Inside a diffusion pump's jet stack, one vapour chimney stands on another, and the piece between them must centre the upper one, fix its height and feed the ring-shaped jet under its skirt. The datum is the top of the lower chimney: a 1.5 mm sheet with a 70 mm hole, flat out to 83 mm across, and a cross bar pressed against its underside that must clamp the sheet and nothing else; the upper chimney's inner cone slopes at 20° to the axis and has to measure 95 mm across at this level. Vapour at about 300 °C goes straight up the middle to another jet and sideways to a gap of 8 cm², the stack presses it down with 137 N and comes apart for washing, and 300 sets are built a year.

The jet's gap depends on how high the upper chimney sits: 1 mm of height changes it by sin 20° = 0.34 mm. I therefore turn this ring from aluminium 6061 tube instead of forming it from sheet. Aluminium also carries heat up to the next stage.

The ring is 76 mm outside and stands 32 mm high. Its top edge is turned to the same 20° cone, from 76 down to 71.8 mm, so the upper chimney centres itself and stops at the right height.

Below, a 69.4 mm spigot enters the 70 mm hole. It is only 1 mm long and ends 0.5 mm inside the sheet, so the cross bar bears on the sheet and clamps it.

The 64 mm bore leaves the way up open. Eight side holes of 16 mm feed the lower jet. Together they give 8 × 2.01 = 16 cm², twice the gap's area, so the gap remains the narrowest place. At least 8.9 mm of metal stays between them to carry the clamping force.

The part in CadQuery (millimetres):

```python
"""Nozzle ring. Carries the upper chimney on its cone, sets the lower throat and feeds it with vapour."""

from math import radians, tan
import cadquery as cq

FIT_UP = 0.3
JET_ANGLE = 20
DECK_Z = 316
DECK_HOLE_R = 35
WAIST_R = 23.5
WAIST_Z = 382
NOZZLE_R, NOZZLE_BORE_R, NOZZLE_H, FEED_D, FEED_UP, FEEDS = 38, 32, 32, 16, 12, range(20, 380, 45)
NOZZLE_SPIGOT = 1  # ends inside the deck, so that the cross bar clamps the lower chimney


def skirt_r(z):
    return WAIST_R + (WAIST_Z - z) * tan(radians(JET_ANGLE))


HOLE_DEPTH = 10

top_r = skirt_r(DECK_Z + NOZZLE_H)
cone = NOZZLE_H - (NOZZLE_R - top_r) / tan(radians(JET_ANGLE))
part = (
    cq.Workplane("XZ")
    .polyline([
        (NOZZLE_BORE_R, -NOZZLE_SPIGOT),
        (DECK_HOLE_R - FIT_UP, -NOZZLE_SPIGOT),
        (DECK_HOLE_R - FIT_UP, 0),
        (NOZZLE_R, 0),
        (NOZZLE_R, cone),
        (top_r, NOZZLE_H),
        (NOZZLE_BORE_R, NOZZLE_H),
    ])
    .close()
    .revolve(360, (0, 0, 0), (0, 1, 0))
)

drill = (
    cq.Workplane("XZ", origin=(0, -NOZZLE_R, FEED_UP))
    .circle(FEED_D / 2)
    .extrude(HOLE_DEPTH, both=True)
)
for a in FEEDS:
    part = part.cut(drill.rotate((0, 0, 0), (0, 0, 1), a))

result = part
```
